Near the top of a telescopic mast, a 62 mm cam follower keeps the next stage from leaning forward. Design the bracket that carries it on the rail's front flange, 56 mm wide and of steel. The follower's axis lies 31.5 mm ahead of the flange's front face. Its eccentric collar is 28 mm across and 22 mm long, and must turn in the bracket to set the play before an M24 nut, 36 mm across flats, locks it. The roller runs beside the bracket's inner face, which is flush with the flange's edge; its middle is 15 mm from that face. The worst push is 15 kN, straight forward, away from the flange. Indoors; 480 a year.

The follower's collar sets the thickness. At 25 mm the plate is 3 mm longer than the collar, so the nut clamps on the plate and the collar stays free to turn until then. Laser-cut S355 gives the outline.

The push pulls the bracket off the flange and, because the roller hangs to one side, bends it: 15 kN x 27.5 mm = 0.41 kN m. The foot is 90 mm long to spread that over the weld. The weakest place is beside the hole, with 22 mm of steel above and below. Bending and pull together come to about 105 N/mm² there.

A foot cut square couldn't be welded soundly. Its inner edge, where the pull is greatest, is flush with the flange's edge and leaves no ledge for a fillet, and a fillet on the outer side alone would be pried open. So the foot's inner edge is milled to a 10 mm bevel at 45° over its whole 90 mm, welded full and ground flush to clear the roller, with a fillet on the outer side. The bevel's weld carries 15 kN x 40 mm / 20 mm = 30 kN, about 33 N/mm². The plate is alike above and below the axis, so turned over it serves the mast's other rail.

The sides taper toward a rounded nose 28 mm ahead of the axis, which still covers the nut. The 28 mm seat is drilled and reamed after welding, since the heat would move it and the play is set in tenths of a millimetre.

The part in CadQuery (millimetres):

```python
"""Head bracket. It stands on a rail's front flange, about the head roller's axis"""

import cadquery as cq

RAIL_W = 180
MAST_Y = 1980
MAST_FRONT = MAST_Y + RAIL_W / 2
PLATE_T = 25
HEAD_ROLLER_D = 62
HEAD_ECCENTRIC = 28
HEAD_PLAY = 0.5
FOOT_BEVEL = 10  # on the inner face, z = 0: welded full and ground flush
HEAD_ROLLER_Y = MAST_FRONT + HEAD_PLAY + HEAD_ROLLER_D / 2

foot = MAST_FRONT - HEAD_ROLLER_Y
result = (
    cq.Workplane("XY")
    .polyline([(foot, -45), (28, -28), (28, 28), (foot, 45)])
    .close()
    .extrude(PLATE_T)
    .edges("|Z")
    .edges(">X")
    .fillet(20)
    .faces(">Z")
    .workplane(origin=(0, 0, 0))
    .hole(HEAD_ECCENTRIC)
    .edges("|Y")
    .edges("<X")
    .edges("<Z")
    .chamfer(FOOT_BEVEL)
)
```
